Four suction cup holders hang in a row from this part, which a clevis at its middle tilts. The holders are 40 mm wide and are moved by hand: they clamp with M5 screws 20 mm apart across the row, and two 5 mm wide tongues keep them square. The outer ones must reach 125 mm from the middle, and their tongues extend 17 mm further. On top, the clevis has four M5 screws, also in two lines 20 mm apart, two 5 mm keys and a 4 mm dowel at the very middle. The cups can pull down with 550 N in all, and a knock on the end brings 250 N sideways. Thirty a year, at low cost.

Sliding holders underneath and a bolted clevis on top both want slots 20 mm apart. Stock 20 × 40 mm aluminium profile has exactly these, so I buy it and saw it to length instead of milling slots. It lies flat, with its 40 mm across the row, which also puts its stiffer direction against the sideways knock.

The slots are 5.3 mm wide at the mouth, a sliding fit for the 5 mm tongues and keys, and take M5 slot nuts.

At 314 mm long, half the bar is 157 mm. With tongues reaching 17 mm past a holder's middle, the outer holders can slide to 140 mm, more than asked.

The only machining is a 4.2 mm hole in the middle of the top for the dowel. The skin there is just 1.8 mm thick, so the dowel only centres the clevis while the screws and keys carry the load.

CAD program (CadQuery, mm):

```python
"""Bar."""

import math
import cadquery as cq

BAR_W = 40
BAR_H = 20
BAR_L = 314
BAR_R = 1.5
SLOT_X, SLOT_W, SLOT_LIP, SLOT_DEPTH = 10, 5.3, 1.8, 6.3
SLOT_INNER_W, SLOT_SIDE, BAR_WEB, BAR_CORE, BAR_FILLET = 11.6, 3.1, 1.6, 4.2, 0.4
BAR_DOWEL_HOLE = 4.2


def prism(points):
    """A closed profile in XZ, run along the whole bar."""
    return cq.Workplane("XZ").polyline(points).close().extrude(BAR_L / 2, both=True)


def is_corner(edge):
    c = edge.Center()
    return abs(c.x) > BAR_W / 2 - 0.1 and abs(c.z) > BAR_H / 2 - 0.1


rib = SLOT_X - BAR_WEB * math.sqrt(0.5)         # the diagonal ribs run from each core to the corners of its cell
slot = [(SLOT_W / 2, -1), (SLOT_W / 2, SLOT_LIP), (SLOT_INNER_W / 2, SLOT_LIP), (SLOT_INNER_W / 2, SLOT_SIDE), (rib - SLOT_DEPTH, SLOT_DEPTH)]
spine = SLOT_X - SLOT_INNER_W / 2 - BAR_WEB
void = [(spine, SLOT_LIP - BAR_H / 2), (spine, spine - rib), (SLOT_DEPTH, SLOT_DEPTH - rib)]
void += [(x, -z) for x, z in void[::-1]]

groove = prism(slot + [(-u, d) for u, d in slot[::-1]])
cores = (
    cq.Workplane("XZ")
    .pushPoints([(-SLOT_X, 0), (SLOT_X, 0)])
    .circle(BAR_CORE / 2)
    .extrude(BAR_L / 2, both=True)
)

bar = cq.Workplane("XY").box(BAR_W, BAR_L, BAR_H)
for way in (1, -1):
    upright = groove.rotate((0, 0, 0), (0, 1, 0), 90 - way * 90)
    for x in (-SLOT_X, SLOT_X):
        bar = bar.cut(upright.translate((x, 0, -way * BAR_H / 2)))
    bar = bar.cut(groove.rotate((0, 0, 0), (0, 1, 0), -way * 90).translate((way * BAR_W / 2, 0, 0)))
bar = bar.cut(prism(void + [(-x, z) for x, z in void[::-1]]))

bar = bar.edges("|Y").filter(lambda e: not is_corner(e)).fillet(BAR_FILLET)
bar = bar.edges("|Y").filter(is_corner).fillet(BAR_R)
bar = bar.cut(cores)

dowel_hole = (
    cq.Workplane("XY", origin=(0, 0, BAR_H / 2))
    .circle(BAR_DOWEL_HOLE / 2)
    .extrude(-BAR_H / 2)
)

result = bar.cut(dowel_hole)
```
